Oil has to reach a hanging grapple that can turn endlessly. The neck is the still half of that joint, and the grapple's manifold turns about it. Heights are from the manifold's lower face.

- Manifold: bore 10 mm, 17.5 mm long, with ring galleries 3.2 mm wide at 5.9 and 13 mm. One closes the grapple, the other opens it; they must not leak into each other.
- A thrust washer, 0.5 mm thick and 14 mm across, lies at each end. Allow 0.2 mm of end play.
- Below, a ring nut M9 x 0.5, 3.3 mm thick, holds the stack.
- Above, a fork with a 9 mm gap swings on a 4 mm pin at 31.5 mm.
- Two M3 hose elbows enter from opposite sides, between manifold and fork.
- 40 bar at most, 0.15 l/min; hanging load 12 N.
- 200 a year.

Two separate oil ways must fit inside a 10 mm stem; that is the tight spot. I drill two 2.5 mm holes, each 2 mm off the axis. They leave 1.5 mm between them and 0.9 mm under the seal grooves.

Each is drilled from below, plugged with an M3 screw, and meets its gallery through a 1.5 mm cross hole. At 0.15 l/min the oil moves there at about 1.4 m/s.

Brass C360 suits the long drillings and runs well in the bore. Three grooves hold O-rings of 1 mm cord at 15% squeeze, on both sides of each gallery.

The stem is turned in one holding, so grooves, shoulder and thread share an axis. Then the lug is milled to 8.6 mm, for 0.2 mm of play each side in the fork, and two flats 11 mm apart carry the elbows' threaded ports at 21.2 mm.

CAD program (CadQuery, mm):

```python
"""Neck."""

from math import sqrt
import cadquery as cq

RUN = 0.05  # off a shaft that runs in a reamed hole
EDGE = 0.3  # lead-in chamfers
PORT, PORT_TAP_DRILL = 3, 2.5
FINE = 9  # M9 x 0.5 for the ring nut; four turns engage, under 10 MPa in shear
CORD, GROOVE_W, SLIDING_SQUEEZE = 1, 1.3, 0.15  # O-rings that slide
MANIFOLD_H = 17.5
OPEN_ROW = 5.9
CLOSE_ROW = 13
STEM = 10
STEM_SEALS = (2.4, 9.5, 15.9)
STEM_ROOT = round(STEM - 2 * (CORD - SLIDING_SQUEEZE), 2)
WASHER_T = 0.5
END_PLAY = 0.2
RING_NUT_T = 3.3
STEM_RELIEF = 8.3
STEM_RELIEF_W = 1.1
DRILLING, DRILLING_X, DRILLING_Y, CROSS_DRILLING, PLUG_THREAD = 2.5, 1.6, 1.2, 1.5, 3.8
NECK_D, NECK_FLAT, NECK_TOP, ELBOW_Z = 13.5, 5.5, 23.8, 21.2
ELBOW_THREAD, ELBOW_DRILLED = 3.6, 4.5
LUG_R, LUG_W, WAIST_R, HANGER_Z, HANGER_PIN = 5, 8.6, 3, 31.5, 4
NECK_Z = MANIFOLD_H + WASHER_T + END_PLAY
STEM_END = -WASHER_T - RING_NUT_T
DRILLING_L = ELBOW_Z - STEM_END


def groove(outer, root, start, width):
    return [(outer / 2, start), (root / 2, start), (root / 2, start + width), (outer / 2, start + width)]


def nose_lead_ins(radius, thickness):
    """What two chamfers take off the round nose about the hanger pin, to lead a tongue into its fork."""
    face = thickness / 2
    waste = (
        cq.Workplane("XY", origin=(0, 0, HANGER_Z))
        .polyline([(face + EDGE, radius - 2 * EDGE), (face + EDGE, radius + EDGE), (face - 2 * EDGE, radius + EDGE)])
        .close()
        .revolve(180, (0, 0, 0), (1, 0, 0))
    )
    return waste.mirror("YZ", union=True)


OIL_WAYS = [(1, OPEN_ROW), (-1, CLOSE_ROW)]  # the stem's side that each lies on, and the gallery that it feeds
WAIST = cq.Vector(sqrt((LUG_R + WAIST_R) ** 2 - (HANGER_Z - NECK_TOP - WAIST_R) ** 2), NECK_TOP + WAIST_R)


def lug_outline():
    """The lug and its waist, seen along the hanger pin."""
    pin = cq.Vector(0, HANGER_Z)
    blend = pin + (WAIST - pin).normalized() * LUG_R
    middle = WAIST + ((pin - WAIST).normalized() + cq.Vector(0, -1)).normalized() * WAIST_R
    return (
        cq.Workplane("YZ")
        .moveTo(-WAIST.x, NECK_TOP)
        .lineTo(WAIST.x, NECK_TOP)
        .threePointArc((middle.x, middle.y), (blend.x, blend.y))
        .threePointArc((0, HANGER_Z + LUG_R), (-blend.x, blend.y))
        .threePointArc((-middle.x, middle.y), (-WAIST.x, NECK_TOP))
        .close()
    )


r = (STEM - RUN) / 2
blank_h = HANGER_Z + LUG_R + 1
blank = (
    cq.Workplane("XY")
    .circle(NECK_D / 2)
    .extrude(blank_h, both=True)
    .intersect(cq.Workplane("XY").box(2 * NECK_FLAT, 2 * NECK_D, 3 * blank_h))  # the elbows' faces
)
lug = (
    lug_outline()
    .moveTo(0, HANGER_Z)
    .circle(HANGER_PIN / 2)
    .extrude(LUG_W / 2, both=True)
    .edges("%CIRCLE")
    .edges(cq.selectors.RadiusNthSelector(0))
    .chamfer(EDGE)
    .cut(nose_lead_ins(LUG_R, LUG_W))
)
neck = (
    cq.Workplane("XZ")
    .polyline([
        (0, STEM_END), (FINE / 2 - EDGE, STEM_END), (FINE / 2, STEM_END + EDGE),
        *groove(FINE, STEM_RELIEF, -WASHER_T - STEM_RELIEF_W, STEM_RELIEF_W)[:3], (r, -WASHER_T),
        *[point for z in STEM_SEALS for point in groove(2 * r, STEM_ROOT, z - GROOVE_W / 2, GROOVE_W)],
        (r, NECK_Z), (NECK_D / 2, NECK_Z), (NECK_D / 2, NECK_TOP), (0, NECK_TOP)])
    .close()
    .revolve(360, (0, 0, 0), (0, 1, 0))
    .union(lug)
    .intersect(blank)
)

for side, row in OIL_WAYS:
    way = cq.Vector(DRILLING_X, DRILLING_Y) * side
    elbow = cq.Plane((side * NECK_FLAT, way.y, ELBOW_Z), (0, 1, 0), (side, 0, 0))  # the elbow's port
    below = cq.Workplane("XY", origin=(way.x, way.y, STEM_END))  # drilled from below and plugged
    cross = cq.Plane((way.x, way.y, row), (0, 0, 1), (way.x, way.y, 0))
    neck = (
        neck
        .cut(cq.Workplane(elbow).circle(PORT / 2).extrude(-ELBOW_THREAD))
        .cut(cq.Workplane(elbow).circle(PORT_TAP_DRILL / 2).extrude(-ELBOW_DRILLED))
        .cut(below.circle(DRILLING / 2).extrude(DRILLING_L))
        .cut(cq.Workplane("XY", origin=(way.x, way.y, STEM_END)).circle(PORT / 2).extrude(PLUG_THREAD))
        .cut(cq.Workplane(cross).circle(CROSS_DRILLING / 2).extrude(STEM / 2 - way.Length))
    )

result = neck
```
